A vineyard robot carries two solar panels on its roof, and this crossbar holds one panel up at both edges. It lies across two steel rails, 25 mm wide and centred 67.5 mm each side of the machine's middle. The panel is 570 mm wide and rests on top of the bar. Its M5 screws stand 265 mm each side of the middle and reach 10.7 mm below the panel's underside; nobody can hold a nut there. When someone leans on a panel's corner, one end screw gets 245 N downward. It lives outdoors and is hosed down. We need 720 a year.

The bar is a cantilever from the rail's outer edge, 80 mm from the middle, to the screw at 265. I use 15 × 15 × 1.5 mm square tube in 304, which welds to the steel rails and needs no paint. 245 N × 185 mm over a section modulus of 301 mm³ gives 151 MPa, against a yield of about 205.

The screw settles the height as well: in a 12 mm tube the far wall begins at 10.5 mm, and the screw would touch it. Each end has a 7 mm hole for a blind rivet nut, countersunk to 9 mm so that the nut's head lies flush and the panel sits flat. The tube's corner radius of 2.5 leaves a 10 mm flat for that countersink. The bar is sawn to 550 mm, so its ends stay 10 mm inside the panel's edges.

The part in FreeCAD (millimetres):

```python
"""Panel stay, drawn on end: z runs along the bar from the machine's middle, and +x is up, toward the panel."""

import FreeCAD as App
import Part
from FreeCAD import Vector

SIDES = (-1, 1)
X = Vector(1, 0, 0)
STAY = 15
STAY_WALL = 1.5
STAY_R = 2.5
STAY_LENGTH = 550
STAY_HOLE_X = 265
RIVET_NUT = 7
RIVET_SINK = 9


def rounded_bar(length, size, r):
    bar = Part.makeBox(size, size, length, Vector(-size / 2, -size / 2, -length / 2))
    corners = [e for e in bar.Edges if abs(e.BoundBox.ZLength - length) < 0.01]
    return bar.makeFillet(r, corners)


def square_tube(length, size, wall, r):
    return rounded_bar(length, size, r).cut(rounded_bar(length, size - 2 * wall, r - wall))


def make_panel_stay():
    stay = square_tube(STAY_LENGTH, STAY, STAY_WALL, STAY_R)
    sink_depth = (RIVET_SINK - RIVET_NUT) / 2  # 90 degree countersink
    for s in SIDES:
        p = Vector(STAY / 2, 0, s * STAY_HOLE_X)
        stay = stay.cut(Part.makeCylinder(RIVET_NUT / 2, STAY_WALL, p, -X))
        stay = stay.cut(Part.makeCone(RIVET_SINK / 2, RIVET_NUT / 2, sink_depth, p, -X))
    return stay.removeSplitter()


result = make_panel_stay()
Part.show(result)
```
